A walking robot's two feet pass close to each other, with 22 mm between their bare metal sides, and they knock together or against other robots. Each side needs a soft cover. Seen from the side, with the ankle's centre as datum, the floor is 35 mm below and the foot runs from 44 mm ahead to 65 behind. A metal rail stands along it from 28 ahead to 52 behind, its top 22.5 mm below the ankle; behind the rail the foot's top is only 30 mm below. Ahead of the rail a rubber toe bumper, 14 mm high and flush with the foot's sides, stands on the foot from 45.5 to 29.5 mm ahead of the ankle. The cover must not carry weight or drag on the carpet. Forty pieces a year, for inner and outer sides of both feet.

Space between the feet is worth more than thick padding. I use 1.5 mm rubber sheet, which leaves 22 − 2 × 1.5 = 19 mm between the feet.

The strip is cut flat and bonded to the outside of the rail, to the edges of the foot and, ahead of the rail, to the end of the toe bumper. It is 107 mm long. Its lower edge stays 2 mm above the floor, so the sole alone carries the robot. On a hard floor 0.3 mm would do, but on carpet that is too little: the pile gives way under the sole by some 0.5 to 1 mm, so the edge would sink 0.2 to 0.7 mm into it and drag. At 2 mm it stays 1 to 1.5 mm clear of the pile, and it still laps the 3 mm sole by 1 mm and covers all the metal's edge. The upper edge lies 1.5 mm below the top of the rail, so that it has metal behind it right up to the edge. It still stands 1.5 mm proud of the rail, and another robot's foot that comes down on it can catch it and peel it off. Once the strip is bonded, the step is therefore filled with a bead of flexible adhesive, smoothed to a slope over the 1.5 mm of bare rail above it.

Behind the rail there is little metal left to stick to, so the strip slopes down to 1 mm above the foot's top and runs on to the heel at a height of 4 mm. The corners at both ends are rounded by 1 mm. Both faces of the sheet are alike, so one shape fits all four sides.

The part in build123d (millimetres):

```python
"""Foot edging."""

from build123d import *

ANKLE_HEIGHT = 35
PLATE = 2
TOE = 44
HEEL = 65
SOLE_T = 3
FOOT_TOP = SOLE_T + PLATE - ANKLE_HEIGHT
RAIL_Y = (-28, 52)
RAIL_TOP = -22.5
MAT_T = 1
EDGING_T = 1.5
FLOOR_GAP = 2  # under the lower edge; carpet gives way by up to 1 under the sole


def outline(*corners):
    """A flat face through corners (x, y) or (x, y, radius)."""
    face = Face(Wire.make_polygon([c[:2] for c in corners]))
    for x, y, *radius in corners:
        if radius and radius[0]:
            face = face.fillet_2d(radius[0], [face.vertices().sort_by_distance((x, y, 0))[0]])
    return face if face.normal_at().Z > 0 else -face


low, high = FOOT_TOP + MAT_T, RAIL_TOP - 1.5  # the bare rail above takes a sloped bead of flexible adhesive
with BuildPart() as part:
    extrude(outline((2 - TOE, FLOOR_GAP - ANKLE_HEIGHT, 1), (HEEL, FLOOR_GAP - ANKLE_HEIGHT, 1), (HEEL, low, 1), (RAIL_Y[1] + 4, low), (RAIL_Y[1], high), (2 - TOE, high, 1)), EDGING_T)

result = part.part
```
